A 5 kg model aircraft lands on two main wheels, and this part joins both to the belly and is their only spring. Taking the middle of the belly pad's underside as datum, four M4 screws stand 11.5 mm fore and aft and 30 mm to each side; the pad is 38 mm fore and aft by 132 mm across and holds the part 2 mm clear of a 178 mm wide belly; each wheel axle has an M5 stud and a 9.5 mm hexagon that seats on an outward-facing surface 202 mm from the middle, 141 mm down. A landing puts 150 N upward on each wheel, centred 19 mm outside that surface, with 2.8 J to absorb per side and no lasting bend. It works on wet grass, and 300 are made a year.

At 150 N, 2.8 J needs about 38 mm of give, so I want a long leaf. One strip runs from wheel to wheel, which leaves no joint at the most loaded place.

The worst bending is at the pad's edge, 155 mm inside the wheel: 23 N m. With 38 x 3.42 mm there, the stress is 23,250 / 74 = 314 MPa. 6061-T6 would yield at about 275 MPa; 7075-T6 reaches about 500. Toward the wheel the moment falls, so each leg tapers from 38 to 18 mm, saving weight and adding flex. By simple bending the leaf gives only about 31 mm at 150 N: 27 mm from flexing outside the pad's edge, and 4 mm from the strip tilting there, as it also flexes between edge and screws. That takes up 2.3 J. The full 2.8 J drives the load to about 165 N and the stress to 345 MPa, which 7075-T6 still bears with no lasting bend. The stroke is still to be drop-tested, as the wheels spread under load and lengthen the lever.

The legs slope at 55° and end in upright tabs with a 5.3 mm hole for the stud. 7075 in this temper cracks in tight bends, so all four have an inside radius of 18 mm, over five thicknesses. The blank is laser-cut with its holes and bent on the brake. It stays bare, so it should be wiped dry after wet grass.

The part in FreeCAD (millimetres):

```python
"""Main gear. One bow for both legs, built on its back."""

from math import cos, radians, sin
import FreeCAD as App
import Part
from FreeCAD import Vector

SIDE_PLY = 2
M4_CLEAR = 4.5
M5_CLEAR = 5.3
POD_Z = 193
WHEEL_D = 100
BOW_T, BOW_R, BOW_ANGLE, BOW_LEG, BOW_Y, BOW_WIDTHS = 3.42, 18, 55, 130, 202, (38, 18)
BOW_SCREWS = (11.5, 30)
GEAR_PAD_T = SIDE_PLY


def sind(angle):
    return sin(radians(angle))


def cosd(angle):
    return cos(radians(angle))


BOW_OUTER = BOW_R + BOW_T
BOW_FLAT = BOW_Y - BOW_OUTER - BOW_LEG * cosd(BOW_ANGLE)
BOW_TAB = POD_Z - GEAR_PAD_T - WHEEL_D / 2 - BOW_OUTER - BOW_LEG * sind(BOW_ANGLE)

wide, narrow = BOW_WIDTHS
flat = Part.makeBox(wide, BOW_FLAT, BOW_T, Vector(-wide / 2, 0, 0))
for x in (-BOW_SCREWS[0], BOW_SCREWS[0]):
    flat = flat.cut(Part.makeCylinder(M4_CLEAR / 2, BOW_T, Vector(x, BOW_SCREWS[1], 0)))

pieces = []
place = App.Placement(Vector(0, BOW_FLAT, 0), App.Rotation())
for angle, width in ((BOW_ANGLE, wide), (90 - BOW_ANGLE, narrow)):
    section = Part.Face(Part.makePolygon([
        Vector(-width / 2, 0, 0),
        Vector(-width / 2, 0, BOW_T),
        Vector(width / 2, 0, BOW_T),
        Vector(width / 2, 0, 0),
        Vector(-width / 2, 0, 0),
    ]))
    bend = section.revolve(Vector(0, 0, BOW_OUTER), Vector(1, 0, 0), angle)
    pieces.append(bend.transformed(place.toMatrix()))

    turn = App.Placement(Vector(0, 0, 0), App.Rotation(Vector(1, 0, 0), angle), Vector(0, 0, BOW_OUTER))
    place = place * turn
    if width == wide:
        outline = Part.makePolygon([
            Vector(-wide / 2, 0, 0),
            Vector(wide / 2, 0, 0),
            Vector(narrow / 2, BOW_LEG, 0),
            Vector(-narrow / 2, BOW_LEG, 0),
            Vector(-wide / 2, 0, 0),
        ])
        plate = Part.Face(outline).extrude(Vector(0, 0, BOW_T))
    else:
        p1 = Vector(-narrow / 2, 0, 0)
        p2 = Vector(narrow / 2, 0, 0)
        p3 = Vector(narrow / 2, BOW_TAB, 0)
        p4 = Vector(-narrow / 2, BOW_TAB, 0)
        outline = Part.Wire([
            Part.LineSegment(p1, p2).toShape(),
            Part.LineSegment(p2, p3).toShape(),
            Part.Arc(p3, Vector(0, BOW_TAB + narrow / 2, 0), p4).toShape(),
            Part.LineSegment(p4, p1).toShape(),
        ])
        plate = Part.Face(outline).extrude(Vector(0, 0, BOW_T))
        plate = plate.cut(Part.makeCylinder(M5_CLEAR / 2, BOW_T, Vector(0, BOW_TAB, 0)))
    pieces.append(plate.transformed(place.toMatrix()))
    place = place * App.Placement(Vector(0, BOW_LEG, 0), App.Rotation())

half = flat.multiFuse(pieces).removeSplitter()

result = half.fuse(half.mirror(Vector(0, 0, 0), Vector(0, 1, 0))).removeSplitter()
Part.show(result)
```
